Two battery sockets stand in a drone's deck, and the crew pushes and pulls their plugs by hand, with perhaps 100 N. This piece must take that force while the deck stays free to lift off over the sockets. From the craft's centre, the sockets stand at x = 60, y = ±11.5. Each has a 14 mm flange that rests level with the deck's top, and an 11 mm spigot 8 mm long below it. A spoke 8 mm wide begins near x = 66, with a 6 mm round spacer standing on it at x = 69.5. The 3 mm deck lies 12.5 mm above the spoke and has 14.6 mm holes for the sockets. Up to 4 mm above the spoke's top, capacitors leave free only a 16 mm circle round each socket and the space from there to the spacer. Sixty are made a year.

The deck can't hold the sockets if it has to lift off over them, so the block is anchored to the spoke instead. A 6.3 mm bore threads on the spacer, and two arms 10.8 mm wide reach from there to the sockets.

Each socket sits on a 14 mm column that rises through the deck's hole with 0.3 mm to spare all round and ends flush with the deck's top. A push goes down through the column and arm into the spoke, and since the sockets stand beyond the spoke's end, the deck keeps the block from tipping. A pull is stopped by the deck: the arms and a 16.4 mm ledge round each column lie 0.15 mm below it. The ledge starts 4 mm up, so that it passes over the capacitors.

The bores are 11.3 mm, for the spigots and the cables. A spigot is loose in its bore, so epoxy must hold it there, or a pull would draw the socket out of the block. Round 8 mm of an 11 mm spigot the glue has 276 mm², and 100 N loads it with only 0.4 N/mm², which epoxy bears on nylon that has been roughened and degreased. I sinter the block in PA12. It insulates the two poles, and at 60 a year a mould would not pay.

The model, in CadQuery:

```python
"""Socket block. Threaded on the rear spoke's spacer, it takes the push and pull of the battery plugs; z = 0 is the spoke's top."""

import math

import cadquery as cq

PLATE = 3
PRINT_PLAY = 0.3  # between a printed piece and what it fits
BODY_H = 35
STANDOFF_D = 6
SPOKE_SCREW = 69.5
SOCKET_X, SOCKET_Y, SOCKET_D = 60, 11.5, 14
SOCKET_SPIGOT = 11
BLOCK_WALL = 2.4
BLOCK_LEDGE_Z = 4  # the ledge that bears under the deck starts above the capacitors beside it
ARM_TIP_H = 10
BRACE_H = ARM_TIP_H
SPOKE_GAP = (BODY_H - BRACE_H) / 2
SOCKETS = [(SOCKET_X, -SOCKET_Y), (SOCKET_X, SOCKET_Y)]

block = cq.Workplane("XY")
for x, y in SOCKETS:
    width = STANDOFF_D + 2 * BLOCK_WALL
    length = math.hypot(SPOKE_SCREW - x, y) + width
    angle = math.degrees(math.atan2(-y, SPOKE_SCREW - x))
    block = block.union(
        cq.Workplane("XY")
        .center((x + SPOKE_SCREW) / 2, y / 2)
        .slot2D(length, width, angle)
        .extrude(SPOKE_GAP - PRINT_PLAY / 2)
    )

ledges = (
    cq.Workplane("XY")
    .workplane(offset=BLOCK_LEDGE_Z)
    .pushPoints(SOCKETS)
    .circle(SOCKET_D / 2 + BLOCK_WALL / 2)
    .extrude(SPOKE_GAP - PRINT_PLAY / 2 - BLOCK_LEDGE_Z)
)
sockets = cq.Workplane("XY").pushPoints(SOCKETS).circle(SOCKET_D / 2).extrude(SPOKE_GAP + PLATE)

result = (
    block.union(ledges)
    .union(sockets)
    .faces(">Z")
    .workplane(origin=(0, 0, 0))
    .pushPoints(SOCKETS)
    .hole(SOCKET_SPIGOT + PRINT_PLAY)
    .pushPoints([(SPOKE_SCREW, 0)])
    .hole(STANDOFF_D + PRINT_PLAY)
)
```
